We need the last housing of an 8 kg robot arm. It hangs on the axis 5 gear and holds the axis 6 drive. Datum: axis 5 is y, axis 6 is x, and they cross at zero.

The gear's output face is at y = −32.5: rim Ø54, twelve M3 threads and a 3 mm dowel on a 40 circle. The gear's fixed body, Ø64, ends 4 mm behind that face; its flange screws reach out to y = −42.5, on a 74 circle. At x = 51 a front plate comes on, with a Ø60 × 3 spigot and four M4 at y ±25.5, z ±33. It brings a 40 mm square motor that runs back to x = −47, with sockets out to y = 27. The cables arrive through a 16 mm bore on axis 5.

Fitters must reach the gear's screws and those sockets; the opening and its lid are yours. The housing turns ±150° past a forearm that reaches y = −50.5. Axis 5 peaks at 44 N m. Coolant mist, 200 a year.

A closed box round a motor, with one side on a gear, suits a sand casting in A356 with 4 mm walls; the core leaves through the front and the side.

The web on the gear is 5 mm thick. Opposite it I open the side with a Ø50 mouth on axis 5. The twelve screw heads reach to Ø45.5, so a driver goes straight in before the motor is fitted. The mouth narrows toward the rear to a round end 26 mm wide, to get at the motor's sockets, and one flat lid on four M3 shuts both.

Round the gear the housing forms a boss with a Ø66 bore, which surrounds the end of the fixed Ø64 body with 1 mm of clearance. The boss stops at y = −41.5, 1 mm clear of the flange screws and 9 mm clear of the forearm. At the front, a Ø60 bore centres the plate. A lug beside the boss carries the zero mark. Milling is from three sides.

The model, in FreeCAD:

```python
"""Wrist housing."""

import math
import FreeCAD as App
import Part
from FreeCAD import Vector

WRIST_Y = 99  # J6, beside the centre plane
STOCK_DRAFT = 1.1  # degrees from the parting
GASKET = 0.8
J5_SEAT = 46.5
WRIST = [(-58, 24, 20, 14), (-56, 30, 28, 15), (-51, 34, 34, 16), (-40, 36, 39.5, 16), (-22, 36.5, 41.5, 15), (10, 36.5, 41, 12), (40, 36.5, 40, 8), (54, 36.5, 40, 8)]
WRIST_FRONT, WRIST_BOSS_R, WRIST_RIM, WRIST_WALL, WRIST_WEB, WRIST_MOUTH = 51, 42, 57.5 - WRIST_Y, 4, 5, 60
SIDE_Y, SIDE_MOUTH, SIDE_REAR, SIDE_LAP, SIDE_T = 37.5, 50, (-29, 13), 7, 2  # access to the J5 screws and the J6 motor's plugs, in the far side
PLATE_SCREWS = [(y, z) for y in (-25.5, 25.5) for z in (-33, 33)]
TICK = (1.5, 1.2)  # zero marks, width and depth: a blade lies in the two of a joint when it stands at zero
REDUCER_BODY, REDUCER_OUT, REDUCER_OUT_D, REDUCER_OUT_PCD = 64, 20, 54, 40  # size 17, at J5
SLEEVE_INSIDE = 16
X, Y, Z = Vector(1, 0, 0), Vector(0, 1, 0), Vector(0, 0, 1)
TAPER = math.tan(math.radians(STOCK_DRAFT))


def polar(r, degrees):
    return r * math.cos(math.radians(degrees)), r * math.sin(math.radians(degrees))


def ring(pcd, count, start=0):
    return [polar(pcd / 2, start + k * 360 / count) for k in range(count)]


def even(rows, count):
    """Rows at even steps, on curves that pass through the given ones and never overshoot them."""
    steps = [math.hypot(b[0] - a[0], max(abs(v - u) for u, v in zip(a[1:], b[1:]))) for a, b in zip(rows, rows[1:])]
    rates = [[(v - u) / h for u, v in zip(a, b)] for a, b, h in zip(rows, rows[1:], steps)]
    slopes = [rates[0], *([2 * p * q / (p + q) if p * q > 0 else 0 for p, q in zip(a, b)] for a, b in zip(rates, rates[1:])), rates[-1]]
    out = []
    for i in range(count):
        s, k = i * sum(steps) / (count - 1), 0
        while k < len(steps) - 1 and s > steps[k]:
            s, k = s - steps[k], k + 1
        t, h = s / steps[k], steps[k]
        out.append([(1 + 2 * t) * (1 - t) ** 2 * a + t * (1 - t) ** 2 * h * p + t * t * (3 - 2 * t) * b + t * t * (t - 1) * h * q for a, b, p, q in zip(rows[k], rows[k + 1], slopes[k], slopes[k + 1])])
    return out


def lofted(outline, rows, count=16):
    """A smooth solid through the outlines that the rows give."""
    return Part.makeLoft([outline(*row) for row in even(rows, count)], True, False, False, 8)


def turned(profile, base, axis, side):
    """A solid of revolution from (radius, place along the axis) points, drawn on this side of the axis."""
    points = [base + side * r + axis * h for r, h in profile]
    return Part.Face(Part.makePolygon(points + points[:1])).revolve(base, axis, 360)


def solid_of(profile, base, axis, side):
    """The same for a profile that is closed to the axis at both ends."""
    return turned([(0, profile[0][1]), *profile, (0, profile[-1][1])], base, axis, side)


def slab(y, u, v, r):
    """The outline of a rectangle with round corners, between two values of x and of z."""
    corners = [(u[1] - r, v[1] - r, 0), (u[0] + r, v[1] - r, 90), (u[0] + r, v[0] + r, 180), (u[1] - r, v[0] + r, 270)]
    arcs = []
    for x, z, start in corners:
        offsets = [polar(r, start + turn) for turn in (0, 45, 90)]
        arcs.append([Vector(x + dx, y, z + dz) for dx, dz in offsets])
    edges = []
    for arc, following in zip(arcs, arcs[1:] + arcs[:1]):
        edges += [Part.Arc(*arc).toShape(), Part.LineSegment(arc[2], following[0]).toShape()]
    return Part.Wire(edges)


def belted(y, first, second):
    """The outline of a band drawn round two circles (x, radius), square to y."""
    (a, r), (b, s) = first, second
    way = math.copysign(1, b - a)
    nx = (r - s) / (b - a)
    nz = math.sqrt(1 - nx * nx)
    p, q = Vector(a + r * nx, y, r * nz), Vector(b + s * nx, y, s * nz)
    u, v = Vector(q.x, y, -q.z), Vector(p.x, y, -p.z)
    return Part.Wire([
        Part.LineSegment(p, q).toShape(),
        Part.Arc(q, Vector(b + way * s, y, 0), u).toShape(),
        Part.LineSegment(u, v).toShape(),
        Part.Arc(v, Vector(a - way * r, y, 0), p).toShape(),
    ])


def bored(mouth, out, side, *steps, lead=0.5, rise=6):
    """A stepped bore below the mouth: (diameter, depth) from the mouth on, each with a lead-in."""
    profile, top = [(0, rise), (steps[0][0] / 2 + lead, rise)], 0
    for d, depth in steps:
        profile += [(d / 2 + lead, -top), (d / 2, -top - lead), (d / 2, -depth)]
        top = depth
    return turned([*profile, (0, -top)], mouth, out, side)


WRIST_BACK = J5_SEAT + REDUCER_OUT - WRIST_Y  # the face that bolts to the output
PITCH = {3: 0.5, 4: 0.7}
CLEARANCE = {3: 3.4}
POINT = math.tan(math.radians(20))  # of a 140 degree drill
TWELVE = 15
PIN_FIT = 0.02
SIDE_POINTS = [*(polar((SIDE_MOUTH + SIDE_LAP) / 2, a) for a in (-100, 0, 100)), (SIDE_REAR[0] - SIDE_REAR[1] - SIDE_LAP / 2, 0)]


def depths(m, length, grip):
    """How deep a set's holes are tapped, and drilled."""
    p = PITCH[m]
    tap = math.ceil(2 * (length - grip + 1.6 * p)) / 2
    return tap, tap + math.ceil(4 * p) / 2


def tapped(points, out, m, length, grip):
    """The tapped holes of a set, in a face that looks out."""
    (tap, drill), r, core = depths(m, length, grip), m / 2, (m - PITCH[m]) / 2
    profile = [(r, 0.5), (r, -tap), (core, -tap), (core, -drill), (0.01, -drill - core * POINT)]
    return [solid_of(profile, point, out, out.cross(Z)) for point in points]


def wrist_outline(x, half, high, corner):
    """Flat sides with draft, a crowned top and bottom, round corners."""
    edge, top = half - TAPER * high, high + half / 24
    rise = top - (high - 1)
    crown_r = (edge ** 2 + rise ** 2) / (2 * rise)
    crown_z = top - crown_r
    # centre of the round corner, inside the flat side and the crown
    length = math.hypot(edge - half, high - 1)
    du, dv = (edge - half) / length, (high - 1) / length
    pu, pv = half - dv * corner, du * corner - crown_z
    along = pu * du + pv * dv
    t = -along + math.sqrt(along ** 2 - pu ** 2 - pv ** 2 + (crown_r - corner) ** 2)
    cu, cv = pu + du * t, pv + dv * t + crown_z
    nu, nv = cu / (crown_r - corner), (cv - crown_z) / (crown_r - corner)
    mu, mv = dv + nu, -du + nv
    m = math.hypot(mu, mv)
    side = (half + du * t, dv * t)
    middle = (cu + corner * mu / m, cv + corner * mv / m)
    crown = (cu + corner * nu, cv + corner * nv)

    edges = []
    for way in (1, -1):
        def at(point, u=1, v=1):
            return Vector(x, way * u * point[0], way * v * point[1])

        ridge = at((half, 0))
        edges += [
            Part.LineSegment(at(side, v=-1), ridge).toShape(),
            Part.LineSegment(ridge, at(side)).toShape(),
            Part.Arc(at(side), at(middle), at(crown)).toShape(),
            Part.Arc(at(crown), at((0, top)), at(crown, u=-1)).toShape(),
            Part.Arc(at(crown, u=-1), at(middle, u=-1), at(side, u=-1)).toShape(),
        ]
    return Part.Wire(edges)


def wrist_body(wall=0):
    return lofted(lambda x, half, high, corner: wrist_outline(x, half - wall, high - wall, corner - wall / 2), [(x + wall * min(1, max(0, -30 - x) / 24), *rest) for x, *rest in WRIST], 16)


def side_opening(y, lap=0):
    return belted(y, (0, SIDE_MOUTH / 2 + lap), (SIDE_REAR[0], SIDE_REAR[1] + lap))


def wrist_skin():
    boss = solid_of([(WRIST_BOSS_R - 1, WRIST_RIM - 3), (WRIST_BOSS_R, WRIST_RIM + 7), (30, -18)], Vector(), Y, X)
    pad = Part.makeLoft([side_opening(y, SIDE_LAP + g) for y, g in ((28, 2), (SIDE_Y + 3, 1))], True)
    lug = Part.makeLoft([slab(y, (36, 49.5 + g), (-3 - g, 5 + g), 3) for y, g in ((WRIST_RIM - 1, 0), (-34, 0.5))], True)  # zero lug
    skin = wrist_body().fuse([boss, pad, lug])
    # machined front, rim and side, and a back that falls away from the parting
    back, size = WRIST[0][0] + 0.1, 60
    outline = [(back, 0), (back + TAPER * size, size), (WRIST_FRONT, size), (WRIST_FRONT, -size), (back + TAPER * size, -size), (back, 0)]
    limits = Part.Face(Part.makePolygon([Vector(x, WRIST_RIM, z) for x, z in outline])).extrude(Y * (SIDE_Y - WRIST_RIM))
    return skin.common(limits)


def wrist_room():
    front = Part.makeBox(40, 100, 100, Vector(WRIST_FRONT - 14, -50, -50))
    seat = solid_of([(40, -40), (35, WRIST_BACK + WRIST_WEB - 2), (26, WRIST_BACK + WRIST_WEB + 1.5)], Vector(), Y, Z * -1)
    pad = Part.makeLoft([side_opening(y, SIDE_LAP + g) for y, g in ((28.5, 0), (36, 3))], True)
    return wrist_body(WRIST_WALL).cut(front).cut([seat, pad])


WRIST_BORE = [(d, WRIST_BACK - WRIST_RIM + deeper) for d, deeper in ((REDUCER_BODY + 2, -3), (REDUCER_OUT_D, 0), (SLEEVE_INSIDE + 9, 8))]
SIDE_BORE = SIDE_MOUTH, SIDE_Y - WRIST_BACK - WRIST_WEB

wrist = wrist_skin().cut(wrist_room())
wrist = wrist.cut(Part.Face(belted(22, (0, SIDE_MOUTH / 2 - 2), SIDE_REAR)).extrude(Y * 25))
wrist = wrist.cut([
    bored(Vector(0, WRIST_RIM, 0), Y * -1, X, *WRIST_BORE),
    bored(Vector(0, SIDE_Y, 0), Y, X * -1, SIDE_BORE),
])
wrist = wrist.cut(bored(Vector(WRIST_FRONT, 0, 0), X, Y, (WRIST_MOUTH, 15)))

holes = tapped([Vector(WRIST_FRONT, y, z) for y, z in PLATE_SCREWS], X, 4, 16, 8.5)
holes += tapped([Vector(x, SIDE_Y, z) for x, z in SIDE_POINTS], Y, 3, 8, SIDE_T + GASKET)
# screws and dowel of the J5 output
holes += [Part.makeCylinder(CLEARANCE[3] / 2, WRIST_WEB + 1, Vector(x, WRIST_BACK - 0.5, z), Y) for x, z in ring(REDUCER_OUT_PCD, 12, TWELVE)]
holes.append(Part.makeCylinder((3 - PIN_FIT) / 2, WRIST_WEB + 1, Vector(REDUCER_OUT_PCD / 2, WRIST_BACK - 0.5, 0), Y))
# zero mark
width, depth = TICK
holes.append(Part.Face(belted(WRIST_RIM - 1, (44, width / 2), (52, width / 2))).extrude(Y * (depth + 1)))

result = wrist.cut(holes)
Part.show(result)
```
